Mud, water and salt must be kept out of the open end of a brake cylinder by this piece, while a 12 mm brass rod slides 16 mm through it, from -40 to +120 °C. From the cylinder's end face inward, it sits in a 21 mm mouth that has a 22.6 mm groove from 1.3 to 2.1 mm, and a circlip begins at 3.9 mm; outside, the pedal's lever comes as near as 12 mm to the face. The greased air space behind is closed and falls to about half an atmosphere on each stroke, which must not draw in water, and 50,000 pieces are wanted a year.

The piece must grip the housing, follow the rod and stay flexible in the cold, so it is one ring of compression-moulded EPDM.

The rim is 21.8 mm free and is squeezed into the 21 mm mouth. A 0.6 mm bead snaps into the groove and holds it there. It is low enough to strip from the mould. The rim ends 3.6 mm inside, 0.3 mm short of the circlip.

A hollow cone reaches 4.2 mm outward and narrows to an 11.5 mm lip, 0.5 mm smaller than the rod. The lip's land is only 0.6 mm long, which keeps drag low. Because the cone points outward, the falling pressure inside presses the lip harder onto the rod. At full stroke 7.8 mm remains between lip and lever.

The model, in CadQuery:

```python
"""Dust wiper. z = 0 lies in the cylinder's end face, and +z points inward. A bead on the rim snaps into the mouth's outer groove."""

import cadquery as cq

BREAK, FINE_BREAK = 0.5, 0.2  # edge chamfers, and the width of the bead's crest
MOUTH_D = 21
WIPER_GROOVE_Y, WIPER_GROOVE_W = 1.3, 0.8  # narrower than the circlip, which slides over it
ROD_D = 12
WIPER_STEP_D, WIPER_STEP, WIPER_BASE_D, WIPER_TIP_D, WIPER_OUT = 20, 0.6, 17.5, 15.5, 4.2
WIPER_D, WIPER_IN, WIPER_RELIEF_D = MOUTH_D + 0.8, 3.6, 14.5
WIPER_LIP_D, WIPER_LIP_L = ROD_D - 0.5, 0.6
BEAD, BEAD_PLAY = 0.6, 0.1  # height of the bead, and its end play in the groove

rim, bead = WIPER_D / 2, WIPER_GROOVE_Y + BEAD_PLAY
wiper = (
    cq.Workplane("XZ")
    .polyline([
        (WIPER_LIP_D / 2, -WIPER_OUT), (WIPER_TIP_D / 2, -WIPER_OUT), (WIPER_BASE_D / 2, -2 * WIPER_STEP),
        (WIPER_STEP_D / 2, -WIPER_STEP), (WIPER_STEP_D / 2, 0), (rim, BREAK), (rim, bead), (rim + BEAD, bead),
        (rim + BEAD, bead + FINE_BREAK), (rim, WIPER_GROOVE_Y + WIPER_GROOVE_W), (rim, WIPER_IN - BREAK),
        (rim - BREAK, WIPER_IN), (WIPER_RELIEF_D / 2, WIPER_IN), (WIPER_RELIEF_D / 2, 0),
        (WIPER_LIP_D / 2, WIPER_LIP_L - WIPER_OUT),
    ])
    .close()
    .revolve(360, (0, 0, 0), (0, 1, 0))
)

result = wiper
```
